At its lower end a 130 kg axle housing stands on a turning support. Please design the rotating piece between bearing and housing.

The axis leans 30° from vertical; z = 0 is the upper face of the bearing. The bearing is 40 mm in bore, 80 mm outside and 45 mm deep, and only its inner ring, up to 60 mm across, may be touched. It is sealed, and sits flush in the top of a block 120 x 110 mm. The housing's end face must rest at z = 40. It is 200 mm across with a 100 mm bore, and a hoist lowers it with several millimetres of error.

Clamped, the piece carries 5.8 kN along the axis. Sideways it takes up to 1.9 kN, while the unclamped housing leans on a rest 280 mm further up. Chips fall on it constantly and should stay out of the bearing. Two for each machine, 20 a year.

The housing needs a seat, a centre and a lead-in, and the bearing needs a roof. All four fit on one turned piece.

A 40.02 mm shank, 45 mm long, presses into the inner ring. A 52 mm collar, 4 mm high, bears on that ring alone. Above it a 130 mm flange reaches up to z = 40. It overhangs the 80 mm bearing by 25 mm all round, so most chips drop past the bearing. The block's corners reach 16 mm beyond the flange, and on the slope chips can slide from there into the 4 mm gap under it; the bearing's own seals must keep those out. Outside the bore and within its 0.6 mm chamfer it offers a ring of 5200 mm² to the housing, and 5.8 kN press there with only 1.1 MPa.

The spigot is 99.8 mm across and 22 mm high. Its 10 mm chamfer brings the tip down to 80 mm, which catches a housing up to 10 mm off centre.

Sideways, 1.9 kN at about 46 mm above the bearing bends the shank with 14 MPa. Tough 42CrMo4 is chosen for the knocks of loading.

The part in CadQuery (millimetres):

```python
"""Live centre."""

import cadquery as cq

LEAD_IN = 0.6
NOSE = 10

# (radius, z) round the half section of a turned piece, with a lead-in on each outer corner
half_section = [
    (0, -45),
    (40.02 / 2 - LEAD_IN, -45),
    (40.02 / 2, -45 + LEAD_IN),
    (40.02 / 2, 0),
    (52 / 2 - LEAD_IN, 0),
    (52 / 2, LEAD_IN),
    (52 / 2, 4),
    (130 / 2 - LEAD_IN, 4),
    (130 / 2, 4 + LEAD_IN),
    (130 / 2, 40 - LEAD_IN),
    (130 / 2 - LEAD_IN, 40),
    (99.8 / 2, 40),
    (99.8 / 2, 62 - NOSE),
    (99.8 / 2 - NOSE, 62),
    (0, 62),
]

result = (
    cq.Workplane("XZ")
    .polyline(half_section)
    .close()
    .revolve(360, (0, 0, 0), (0, 1, 0))
)
```
